The kiosk's door must latch when it is pushed shut. Design the piece on the door that the bolt drops into.

Datum: the bolt's axis, 5 mm above its tip when shot. The bolt is 8 mm thick, points down under a spring, and retracts 10 mm. Its case begins 8 mm above the datum, and its mounting plate stands 16 mm to the left. The plate is 5 mm thick and lies on a frame post; it reaches from 27 mm ahead of the axis to 75 mm behind it, and 35 mm below the datum. The door turns on an upright hinge axis 707 mm to the right of the bolt's axis and 30 mm ahead of it.

In the door's hollow edge, the front sheet's inner face is 72.5 mm ahead of the axis, the side's inner face 79.5 mm to the left, and the rear lip 32.5 mm ahead.

With the door shut, the piece must also hold a switch plunger, which points forward: tip 31 mm behind the axis, 8 mm below the datum and 8 mm to the left.

Allow a 300 N pull on the door, and 3 mm of sideways error. 200 a year.

One piece of 3 mm steel sheet does all three jobs: it anchors in the door, catches the bolt and presses the switch. It is laser-cut, bent once, welded in and coated with the door.

- **Anchor:** a 91.5 × 40 mm gusset fills the door's hollow edge and carries the pull into front and side.
- **Tongue:** 24 mm wide, so with the door shut it clears the mounting plate by 4 mm. As the door closes, the tongue's end swings further left on its arc, by √(719² + 60.8²) − 719 = 2.6 mm, which leaves 1.4 mm. With 3 mm of sideways error it strikes the plate that the brief gives by 1.6 mm, and the door does not shut. A narrower tongue is no cure: its end would have to stop 16 − 3 − 2.6 = 10.4 mm left of the axis, and 3 mm of error the other way would bring that to 7.4 mm, short of the plunger's middle at 8 mm. So the plate's designer is asked to cut away its lower front corner, from 5 mm above the datum down and back to 34 mm behind the axis; the door depends on this cut. The tongue reaches back 30.8 mm, or 32.5 mm with its overtravel, so it has only the post beside it, and clears that by 21 − 12 − 2.6 − 3 = 3.4 mm even with the error.
- **Ramp:** the last 20 mm slope down at 30°. Their end passes below the bolt's tip and lifts the bolt as the door closes; shut, it holds the plunger.
- **Hole:** 14 × 10 mm, which gives the bolt 3 mm either way sideways. It is set 0.7 mm forward, so the door can open only 0.3 mm before the bolt holds it, and has 1.7 mm of overtravel for latching.

Beside the hole 10 × 3 mm remain: 300 / 30 = 10 MPa.

The part in build123d (millimetres):

```python
"""Keeper."""

from build123d import *

X = Vector(1, 0, 0)
Z = Vector(0, 0, 1)
CUT = Mode.SUBTRACT
WIDTH = 780
SKIN = 1.5
HEAVY = 3
DOOR_DEPTH = 43
PANEL_DEPTH = 20
TUBE = 40
FRAME_X = WIDTH / 2 - PANEL_DEPTH - TUBE / 2
INSIDE = FRAME_X - TUBE / 2
LATCH_T = 5
KEEPER_HALF, RAMP_L, RAMP_ANGLE = 12, 20, 30
RAMP_END = Vector(KEEPER_HALF, 0) + Vector(RAMP_L, 0).rotate(Axis.Z, -RAMP_ANGLE)
BOLT_AT = Vector(LATCH_T + 16 - INSIDE, 74, 730)


def bent(points, t, r=None):
    """The section of a sheet that lies to the left of a line through points, with bends of inner radius r."""
    r, line = r or t, [Vector(p) for p in points]
    lefts = [Z.cross(b - a).normalized() for a, b in zip(line, line[1:])]
    other = [p + (a + b) * t / (1 + a.dot(b)) for p, a, b in zip(line, lefts[:1] + lefts, lefts + lefts[-1:])]
    with BuildSketch() as section:
        Polygon(*line, *other[::-1], align=None)
        for p, q, a, b in zip(line[1:], other[1:], lefts, lefts[1:]):
            outer, inner = (p, q) if a.cross(b).Z > 0 else (q, p)
            fillet(section.vertices().sort_by_distance(outer)[0], r + t)
            fillet(section.vertices().sort_by_distance(inner)[0], r)
    return section.sketch


def along_x(section, start, end, mode=Mode.ADD):
    """Extrudes a section drawn in y and z."""
    extrude(Plane.YZ.offset(start) * section, end - start, dir=X, mode=mode)


def along_z(section, start, end, mode=Mode.ADD):
    extrude(Plane.XY.offset(start) * section, end - start, dir=Z, mode=mode)


def rounded(w, h, r, centre=(0, 0), wall=None):
    """A rounded rectangle, or with wall the section of a box tube."""
    with BuildSketch() as sketch:
        with Locations(centre):
            RectangleRounded(w, h, r)
            if wall:
                RectangleRounded(w - 2 * wall, h - 2 * wall, r - wall, mode=CUT)
    return sketch.sketch


left = SKIN - WIDTH / 2 - BOLT_AT.X
middle = DOOR_DEPTH / 2 - BOLT_AT.Y
with BuildPart() as keeper:
    along_z(rounded(KEEPER_HALF - left, DOOR_DEPTH - 2 * SKIN, 2, ((left + KEEPER_HALF) / 2, middle)), 0, HEAVY)  # a gusset in the door's edge
    along_x(bent([(middle, 0), (KEEPER_HALF, 0), RAMP_END], HEAVY), -KEEPER_HALF, KEEPER_HALF)
    along_z(rounded(14, 10, 3, (0, -0.7)), 0, HEAVY, CUT)  # the bolt finds it 3 either way

result = keeper.part
```
